The drive board in the arm's large joints makes 2.7 W and sits in still air. Lead this heat to the motor housing.

Datum: the housing's back face and the joint's axis. The board is 56 mm across and lies parallel, 19.3 mm away. It gives off its heat at the rim, outside a radius of 25 mm, over a 120° sector. A brake 48 mm across fills the middle. The whole joint slides into a 77 mm bore.

The housing has two M3 threads, 4 mm deep and open at the far side, at a radius of 31.5 mm and 40° to each side of the sector's middle. Use our M3 x 20 cap screws; their tips mustn't come through. A soft gap pad, 1.52 mm thick and 6 W/m K, goes against the board and works at 1.25 mm. Forty a year.

Past the brake there is only a ring-shaped gap, so the bridge is a 120° sector that fills it: radius 25.3 to 36 mm. That clears the brake by 1.3 mm and the bore by 2.5.

Its height is 19.3 less the pad's 1.25, or 18.05 mm. It is faced to that size, since the height sets the squeeze on the pad. Aluminium 6061-T6 of this section costs under half a kelvin at 2.7 W. The pad, touching only the board's outer 2.7 mm, costs about 4.

The outline is laser cut from plate, then drilled and counterbored in one set-up. The counterbores are 1.45 mm deep, which leaves a grip of 16.6 mm. An M3 x 20 screw may be 0.42 mm over or under length, so it enters the housing by 3.0 to 3.8 mm of its 4. With a grip of 16.2 mm, the tip of a long one would come through by 0.22 mm. The heads stand 1.55 mm proud, but they lie outside the board's edge.

The part in build123d (millimetres):

```python
"""Heat bridge."""

import math
from dataclasses import dataclass
from build123d import *

SIDES = (-1, 1)
CLEAR = {2.5: 2.9, 3: 3.4, 4: 4.5, 5: 5.5, 6: 6.6, 8: 9}  # clearance holes
PITCH = {2.5: 0.45, 3: 0.5, 4: 0.7, 5: 0.8, 6: 1, 8: 1.25, 12: 1.75}
BACK_WALL = 4
TUBE_HUB = (16, 4)
LIP_T = 4
LIP_OUT = 3.5
NECK_L = 4
SPIGOT_L = 6
SEAL_PLATE_Z = 0.4
HEAT_R, HEAT_SWEEP, HEAT_SCREW_R, HEAT_SCREW_TURN, HEAT_GRIP, HEAT_WELL = (25.3, 36), 120, 31.5, 40, 16.6, 6.35  # the grip keeps the longest M3 x 20 inside the housing's wall
THERMAL_GAP = 1.25
BOARD_T = 1.6
RING_T = 2
RING_HUB = 3
RING_GAP = 1.3
RING_LIFT = 1
STANDOFF_H = RING_LIFT + RING_T + RING_GAP
PLUGS = {"in": (180, 21.3), "bus": (263, 22.5), "out": (92, 24.5), "tool": (114, 25.5), "motor": (300, 23), "brake": (338, 22.5)}  # angle and radius on the board


@dataclass(frozen=True)
class Drive:
    """One size of joint: barrel, strain wave reducer and frameless motor.

    rated is the motor's torque through reducer and seal at 70%, and no more than the reducer bears on average; peak is the reducer's repeated peak.
    The motor's lead leaves straight down from the end winding, at lead_r, clear of the rotor.
    """
    name: str
    barrel: float
    gear: float
    spline: float
    teeth_d: float
    ring_top: float
    out: float
    stator: float
    stator_bore: float
    rotor_bore: float
    stack: float
    winding: float
    rim: float
    bolts: int
    brake: float
    neck_pcd: float
    neck_screw: float
    neck_pilot: float
    lead_r: float
    lead_d: float
    rated: float
    peak: float

    pcd = property(lambda s: s.gear - 6)
    out_pcd = property(lambda s: s.spline - 6)
    body = property(lambda s: s.stator + 7)
    register = property(lambda s: s.stator + 2)
    stack_top = property(lambda s: SEAL_PLATE_Z - 1 - s.winding)
    stack_end = property(lambda s: s.stack_top - s.stack)
    wall = property(lambda s: s.stack_end - s.winding - 1)
    back = property(lambda s: s.wall - BACK_WALL)
    board = property(lambda s: s.back - s.brake - STANDOFF_H)
    shaft_end = property(lambda s: s.board + RING_GAP)
    ring = property(lambda s: s.board - BOARD_T - RING_GAP)
    tube_end = property(lambda s: s.ring - RING_T - RING_HUB)
    hub = property(lambda s: s.face + SPIGOT_L + TUBE_HUB[1])
    face = property(lambda s: s.out + LIP_T)
    length = property(lambda s: s.face + LIP_T + NECK_L + (s.barrel > 80))
    lip = property(lambda s: s.spline / 2 + LIP_OUT)
    band_screw = property(lambda s: s.lip + 4.2)


BIG = Drive("Large", 94, 90, 70, 50.8, 21, 28, 70, 51, 41, 16, 5, 2, 12, 15, 59, 4, 48, 30.2, 3.8, 64, 107)


def turn_of(degrees, r):
    return r * math.cos(math.radians(degrees)), r * math.sin(math.radians(degrees))


def spin(profile, mode=Mode.ADD, plane=Plane.XY):
    """Revolves a list of (radius, z) about the plane's normal, in the part that is being built."""
    face = Face(Wire.make_polygon([plane.from_local_coords((r, 0, z)) for r, z in profile]))
    revolve(face, Axis(plane.origin, plane.z_dir), mode=mode)


def outline(corners):
    """A face from corners (x, y) or (x, y, radius)."""
    face = Face(Wire.make_polygon([c[:2] for c in corners]))
    for x, y, *r in corners:
        if r and r[0]:
            face = face.fillet_2d(r[0], [face.vertices().sort_by_distance((x, y, 0))[0]])
    return face if face.normal_at().Z > 0 else -face


def bore(at, along, d, depth, point=False, sink=0):
    """Drills into the part that is being built: from at, along a direction, with the drill's point or a countersink if wanted."""
    r = d / 2
    mouth = [(sink / 2, 0), (r, sink / 2 - r)] if sink else [(r, 0)]
    spin([(0, 0), *mouth, (r, depth), (0, depth + 0.6 * r * point)], Mode.SUBTRACT, Plane(at, z_dir=along))


@dataclass(frozen=True)
class Drilled:
    """A hole of a piece. d is the thread's diameter where it is tapped; thread is its length, and depth that of the full diameter; well is a counterbore."""
    at: tuple
    along: tuple
    d: float
    depth: float
    thread: float = 0
    pitch: float = 0
    sink: float = 0
    reamed: bool = False
    blind: bool = False
    well: tuple = ()

    @property
    def core(self):
        return round(self.d - (self.pitch or PITCH[self.d]) + 0.001, 1 if self.d > 3 else 2) if self.thread else self.d


def drill(holes):
    for h in holes:
        bore(h.at, h.along, h.core, h.depth, h.blind, h.sink)
        if h.thread:
            bore(h.at, h.along, h.d, h.thread)
        if h.well:
            bore(h.at, h.along, *h.well)


Z = (0, 0, 1)


def heat_screws():
    return [turn_of(PLUGS["motor"][0] + side * HEAT_SCREW_TURN, HEAT_SCREW_R) for side in SIDES]


HEAT_H = BIG.brake + STANDOFF_H - THERMAL_GAP


def heat_sector(outer):
    """It lies about the motor's leads on the board."""
    with BuildSketch() as sector:
        Circle(outer)
        Circle(HEAT_R[0], mode=Mode.SUBTRACT)
        add(outline([(0, 0), *(turn_of(PLUGS["motor"][0] + k * HEAT_SWEEP / 2, 2 * outer) for k in (-1, 0, 1))]), mode=Mode.INTERSECT)
    return sector.sketch.face()


def heat_bridge_plan():
    """The board's end lies on z = 0."""
    return heat_sector(HEAT_R[1]), HEAT_H, [Drilled((x, y, 0), Z, CLEAR[3], HEAT_H, well=(HEAT_WELL, HEAT_H - HEAT_GRIP)) for x, y in heat_screws()]


def cut_plate(face, thickness, holes=()):
    with BuildPart() as plate:
        extrude(face, thickness, dir=Z)
        drill(holes)
    return plate.part


result = cut_plate(*heat_bridge_plan())
```
